Three of these make the carrier of a small three-finger claw: one in the middle, two over fingers. Datum: the connector's centre.

- Three kit cross axles plug in level, at 120° to each other. They are 4.8 mm across with 1.75 mm ribs. In the middle connector, each is two 8 mm pitches long and joins a neighbour whose centre is 24 mm away, half in each.
- An upright cross axle of the same size turns freely through the centre.
- A gear turns in the next layer up, so the piece must stay within 4 mm above and below the datum.
- If one finger jams, its tip takes the motor's whole stall torque and pushes sideways with 8.2 N, 31.5 mm below the datum, which tilts the upright axle.
- Children plug the axles in and out by hand.
- The mould may have only one sliding core.
- 30,000 a year.

Three blind cross sockets would normally need three sliding cores, and the brief allows one. The slide forms the straight socket. The two slanted ones are opened by windows, in turn from above and below, so the mould's plates reach in and shape the socket between them. The bands are 2.4, 3.2 and 2.4 mm long.

Each arm ends 12 mm from the centre, half of the 24 mm spacing, and its socket is 8 mm deep for half an axle. The arms are 7.4 mm tubes on an 8.4 mm hub, 7.8 mm high, which keeps clear of the gear.

The centre is a standard 4.9 mm pin hole, in which the axle turns. The tilting moment is 8.2 × 31.5 = 258 N mm. Over the 6.4 mm between the hole's seats that makes about 40 N at each edge, and the gear's push can add to it. ABS bears this for a short stall. The short bearing does let the finger rock a little.

The model, in FreeCAD:

```python
"""Triple connector."""

import math
import FreeCAD as App
import Part
from FreeCAD import Vector

X = Vector(1, 0, 0)
Z = Vector(0, 0, 1)
PITCH = 8
BEAM_W = 7.4
BEAM_T = 7.8
HOLE = 4.9
CBORE = 6.2
SEAT = 3.2  # from a hole's middle to the floor of its counterbores
CROSS = 4.73
CROSS_RIB = 1.8
DRAFT = 0.6
SIDE_DRAFT = 0.9
LEAN = math.tan(math.radians(DRAFT))
MODULE = 1
TEETH = 24
GEAR_CENTRES = MODULE * TEETH
SOCKET_END = GEAR_CENTRES / 2  # of every connector, from its middle
SOCKET_BANDS = (0, 2.4, 5.6, PITCH)  # from a socket's floor


def aim(angle):
    """A place whose z points along the heading, and whose x points up."""
    return App.Placement(Vector(), App.Rotation(Z, angle) * App.Rotation(X + Z, 180))


def turned(*profile):
    points = [Vector(r, 0, z) for r, z in profile]
    face = Part.Face(Part.makePolygon(points + points[:1]))
    return face.revolve(Vector(), Z, 360)


def slab(d, thickness=BEAM_T, angle=SIDE_DRAFT):
    """Drafted both ways from a parting line in the middle."""
    half = thickness / 2
    end = d / 2 - half * math.tan(math.radians(angle))
    return turned((0, -half), (end, -half), (d / 2, 0), (end, half), (0, half))


def pin_hole(lead=1):
    """Through a beam: a waist in the middle, a counterbore at each end."""
    half = [(HOLE / 2 + SEAT * LEAN, SEAT), (CBORE / 2, SEAT), (CBORE / 2 + lead * LEAN, SEAT + lead), (0, SEAT + lead)]
    return turned(*[(r, -z) for r, z in half[::-1]], (HOLE / 2, 0), *half)


def cross(d=CROSS, rib=CROSS_RIB):
    r, h = d / 2, rib / 2
    tip = math.sqrt(r**2 - h**2)
    quarter = [
        Part.Arc(Vector(tip, -h, 0), Vector(r, 0, 0), Vector(tip, h, 0)).toShape(),
        Part.LineSegment(Vector(tip, h, 0), Vector(h, h, 0)).toShape(),
        Part.LineSegment(Vector(h, h, 0), Vector(h, tip, 0)).toShape(),
    ]
    return Part.Face(Part.Wire([e.rotated(Vector(), Z, a) for a in (0, 90, 180, 270) for e in quarter]))


def cross_hole(z0, z1):
    return cross().translated(Z * z0).extrude(Z * (z1 - z0))


def tube(z0, z1):
    return turned((0, z0), (BEAM_W / 2, z0), (BEAM_W / 2, z1 - 0.3), (BEAM_W / 2 - 0.3, z1), (0, z1))


def axle_socket(lead=0):
    """In a connector's arm along +z, half an axle of two pitches deep."""
    return cross_hole(SOCKET_END - PITCH, SOCKET_END + lead)


def socket_bands():
    """Of the two slanted sockets: the arm's angle, the band's start and end, and the side to which it is open."""
    return [(angle, SOCKET_END - PITCH + a, SOCKET_END - PITCH + b, (-1) ** k) for angle in (120, 240) for k, (a, b) in enumerate(zip(SOCKET_BANDS, SOCKET_BANDS[1:]))]


def window(a, b, side):
    """From near the middle out to one side, widening by one degree."""
    z0, z1 = 0.3, PITCH / 2
    grow = (z1 - z0) * math.tan(math.radians(1))
    wedge = Part.makeWedge(
        a, z0, -HOLE / 2, -HOLE / 2 - grow, a - grow,
        b, z1, HOLE / 2, HOLE / 2 + grow, b + grow,
    )
    return wedge.rotated(Vector(), X, 90 * side)


places = [aim(a).toMatrix() for a in (0, 120, 240)]
part = slab(BEAM_W + 1).multiFuse([tube(0, SOCKET_END - 0.05).transformed(p) for p in places]).removeSplitter()
for p in places:
    part = part.cut(axle_socket().transformed(p))
for angle, a, b, side in socket_bands():  # windows in turn above and below, through which the plates form the slanted sockets
    part = part.cut(window(a, b, side).rotated(Vector(), Z, angle))
part = part.cut(pin_hole())

result = part.removeSplitter()
Part.show(result)
```
